People press their brows against a microscope's eyepieces for hours, and stray light from the side spoils the image. Design a soft cup that pushes by hand onto the eye end of each eyepiece, a plain cylinder 36 mm across with a flat end and a 30 mm opening. It must stay on when touched, turn to suit either eye, and come off for cleaning with alcohol wipes. The two eyepiece axes can come as close as 48 mm, and the cups must not touch then. Each instrument carries two, so 2,000 are made a year.

Grip comes from stretch. The sleeve's bore is 35.2 mm on a 36 mm eyepiece, 2.3% of strain, over a length of 10 mm. That holds it, yet lets it turn and pull off. An inner lip, 33 mm across, lands on the eyepiece's flat end and sets the depth without covering the 30 mm opening.

The rim is cut at 11°, so the cup stands about 11 mm above the eyepiece on one side and 3 mm on the other. The user turns the high side to the temple, where the stray light enters. Outside it is 44 mm across as moulded and about 44.7 mm once stretched onto the eyepiece, which leaves about 3.3 mm between the cups at the closest setting.

EPDM is soft and bears alcohol and skin contact. The cup is compression moulded and parts at its widest place, so the flash line lies on the outside, away from the face. The rubber stretches over the core at the lip.

The part in CadQuery (millimetres):

```python
"""Eyecup."""

import cadquery as cq

body = (
    cq.Workplane("XZ")
    .moveTo(19.4, 23)
    .lineTo(19, 17)
    .lineTo(16.5, 12)
    .lineTo(16.5, 10)
    .lineTo(17.6, 10)
    .lineTo(17.6, 0)
    .lineTo(20.4, 0)
    .threePointArc((21.6, 3), (22, 7))
    .lineTo(21.4, 23)
    .close()
    .revolve(360, (0, 0, 0), (0, 1, 0))
)

slant = (
    cq.Workplane("XY")
    .box(60, 60, 20, centered=(True, True, False))
    .rotate((0, 0, 0), (0, 1, 0), -11)
    .translate((0, 0, 17))
)

result = body.cut(slant)
```
